This cover closes the lifting gear of a toy car: it holds down a motor and a gear's pin that lie in open seats of the chassis.

Datum: the flat joint plane, on the centreline, midway between two dowels; y runs rearward, z up.
- Dowels: 2 mm across, 2.4 high, at x ±15.8.
- Bosses with 1.8 mm pilot holes: x ±15.8, y ±12.
- Motor: its upper flat lies at z -4.2, from y -10.4 to 9.5.
- Gear pin: 2 mm, along x at y -19.45, z 0. Chassis walls 1.4 mm thick carry it, with inner faces at x -4.3 and 9.1.
- Gear on that pin: 18.5 mm across.
- A second gear meshes from the front, at x 3 to 8.5. Its axis is at y -33.2 and its tip radius 11.6.

The pin pushes upward with up to 20 N. Neighbouring covers begin at x ±21.5, and leads pass overhead at z 14 or more. The inside is greased. 100,000 a year.

Two things need holding down, at different heights, so the cover is a flat plate with a hood at its front. I mould it in ABS.

The plate is 40 x 33 x 1.6 mm and lies on the bosses, with four 2.7 mm clearance holes for 2.3 mm screws and two 2.1 mm holes for the dowels. Two ribs under it reach down to z -4.2, where they meet the motor's flat.

The hood has 1.4 mm walls. Its side walls stand on the chassis' bearing walls and carry the upper halves of the pin's seats, so the 20 N goes straight into them. Its roof is 11.3 mm high outside and 9.9 inside, which leaves 0.65 mm over the gear. The front stays open for the second gear, and its edge leans 4 degrees so that the mould's halves can shut there. Long inside corners have a 0.5 mm radius.

The part in OpenSCAD (millimetres):

```openscad
// Lift cover. The origin is the middle of the car's rear axle, so the brief's datum lies at y -103; x and z are the same.

$fn = 96;

WHEELBASE = 120;  // rear axle to arm pivot
WALL = 1.6;
RIB = 1.4;
ROOT_R = 0.5;
DRAFT = 0.7;
SHUT_OFF = 4;  // the lean of a window's edge, where the mould's halves shut on each other
PLAY = 0.2;
CLEAR_D = 2.7;
PIN_SEAT_D = 2.06;  // the pins lie still, and rollers and gears turn on them
LEAD_IN = 0.3;
SIDES = [1, -1];  // left, right

PIVOT_Y = -WHEELBASE;
FINE = 0.5;  // modules
COARSE = 0.6;
WORM_PIN_L = 18;
WORM_R = 3;
WORM_WHEEL_T = 35;
WORM_PINION_T = 10;
CLUTCH_T = 45;
CROSS_T = 12;
JOURNAL_T = 42;
CROSS_Y = PIVOT_Y - COARSE * (CROSS_T + JOURNAL_T) / 2;
WORM_WHEEL_Y = CROSS_Y + FINE * (WORM_PINION_T + CLUTCH_T) / 2;
WORM_Z = -WORM_R - FINE * WORM_WHEEL_T / 2;
LIFT_MOTOR_Y = WORM_WHEEL_Y + 9;  // its face
WORM_SEATS = [-4.3, 9.1];  // inner faces of the worm wheel's bearing walls
MOTOR_FLATS = 15.1;
LIFT_COVER_Y = -102;
COVER_SIZE = [40, 33];
COVER_R = 3;
LIFT_SCREWS = [[15.8, -115], [15.8, -91]];
LIFT_DOWELS = [[15.8, -103]];
DOWEL_D = 2;
eps = 0.001;

// A side profile (y, z) drawn out from x0 to x1.
module across(x0, x1) {
    translate([x0, 0, 0]) rotate([90, 0, 90]) linear_extrude(x1 - x0) children();
}

// A front profile (x, z) drawn out from y0 to y1.
module along(y0, y1) {
    translate([0, y1, 0]) rotate([90, 0, 0]) linear_extrude(y1 - y0) children();
}

// A profile from a0 to a1 at z0, which narrows toward z1; a negative draft widens it.
module tapered(a0, a1, z0, z1, draft = DRAFT) {
    by = abs(z1 - z0) * tan(draft);
    polygon([[a0, z0], [a1, z0], [a1 - by, z1], [a0 + by, z1]]);
}

// Rounds the inside corners of a profile.
module rooted() {
    offset(r = -ROOT_R) offset(delta = ROOT_R) children();
}

// A rib with these sizes at its free edge, thicker at its root and filleted along its length.
module wall(x0, x1, y0, y1, top, root, draft = 0.6) {
    intersection() {
        across(x0 - 1, x1 + 1) rooted() {
            tapered(y0, y1, top, root, -draft);
            translate([y0 - 1, 0]) square([y1 - y0 + 2, root]);
        }
        along(y0 - 2, y1 + 2) tapered(x0, x1, top, root, -draft);
    }
}

// The cored hole for a pin, with a lead-in.
module pilot(x, y, mouth, floor, d) {
    depth = floor - mouth;
    translate([x, y, mouth]) rotate_extrude()
        polygon([[0, -0.01], [d / 2 + 0.3, -0.01], [d / 2, 0.4], [d / 2, depth], [0, depth]]);
}

// A bore that two pieces each hold half of, with a lead-in along the joint.
module split_seat(d, y, x0, x1) {
    r = d / 2;
    across(x0, x1) translate([y, 0]) {
        circle(r);
        intersection() {
            polygon([for (way = SIDES, p = [[r - 0.5, -0.5 - LEAD_IN], [r + LEAD_IN, 0], [r - 0.5, 0.5 + LEAD_IN]]) way * p]);
            square([2 * d, 1.2], center = true);
        }
    }
}

module worm_pin_seat() {
    middle = (WORM_SEATS[0] + WORM_SEATS[1]) / 2;
    split_seat(PIN_SEAT_D, WORM_WHEEL_Y, middle - WORM_PIN_L / 2 - 0.2, middle + WORM_PIN_L / 2 + 0.2);
}

module hood_side(front = 0) {
    y = WORM_WHEEL_Y;
    polygon([
        [y - 4 - front, -6], [y - 4 - front, 0], [y - 4 - front + 11.3 * tan(SHUT_OFF), 11.3],
        [y + 5, 11.3], [y + 11.1, 5], [y + 11.3, 0], [y + 11.3, -6]
    ]);
}

module hood_front() {
    tapered(WORM_SEATS[0] - RIB, WORM_SEATS[1] + RIB, 0, 13);
}

module worm_hood() {
    intersection() {
        across(-12, 14) hood_side();
        along(WORM_WHEEL_Y - 20, WORM_WHEEL_Y + 20) hood_front();
    }
}

// The fillet where the hood stands on the plate.
module hood_root() {
    edge = LIFT_COVER_Y - COVER_SIZE[1] / 2;
    intersection() {
        across(-12, 14) rooted() {
            hood_side();
            translate([WORM_WHEEL_Y, 0]) square([12.5, WALL]);
        }
        along(WORM_WHEEL_Y - 20, WORM_WHEEL_Y + 20) rooted() {
            hood_front();
            translate([WORM_SEATS[0] - RIB - 1, 0]) square([WORM_SEATS[1] - WORM_SEATS[0] + 2 * RIB + 2, WALL]);
        }
        translate([-12, edge, WALL / 2]) cube([26, 12, WALL / 2 + 2 * ROOT_R]);
    }
}

// The room in the hood, open at the front and below, with rounded edges along both side walls.
module hood_room() {
    lean = tan(DRAFT);
    hull() for (side = SIDES, a = [0 : 7.5 : 90]) {
        seat_x = side > 0 ? WORM_SEATS[1] : WORM_SEATS[0];
        x = seat_x - side * (ROOT_R * (1 - sin(a)) + 0.5 * lean);
        multmatrix([[1, 0, -side * lean, x], [0, 1, 0, 0], [0, 0, 1, 0], [0, 0, 0, 1]])
            across(-eps / 2, eps / 2)
                offset(delta = -RIB - ROOT_R * (1 - cos(a))) hood_side(3);
    }
}

module cover() {
    difference() {
        union() {
            difference() {
                union() {
                    translate([0, LIFT_COVER_Y, 0]) linear_extrude(WALL)
                        offset(r = COVER_R) square(COVER_SIZE - 2 * [COVER_R, COVER_R], center = true);
                    worm_hood();
                    hood_root();
                }
                hood_room();
            }
            // they hold the motor down
            for (at = [4, 16])
                wall(-6, 6, LIFT_MOTOR_Y + at, LIFT_MOTOR_Y + at + 1.2, WORM_Z + MOTOR_FLATS / 2, 0.5);
        }
        worm_pin_seat();
        for (side = SIDES) {
            for (p = LIFT_SCREWS)
                translate([side * p[0], p[1], -1]) cylinder(d = CLEAR_D, h = 4);
            for (p = LIFT_DOWELS)
                pilot(side * p[0], p[1], 0, 3, DOWEL_D + PLAY / 2);
        }
    }
}

cover();
```
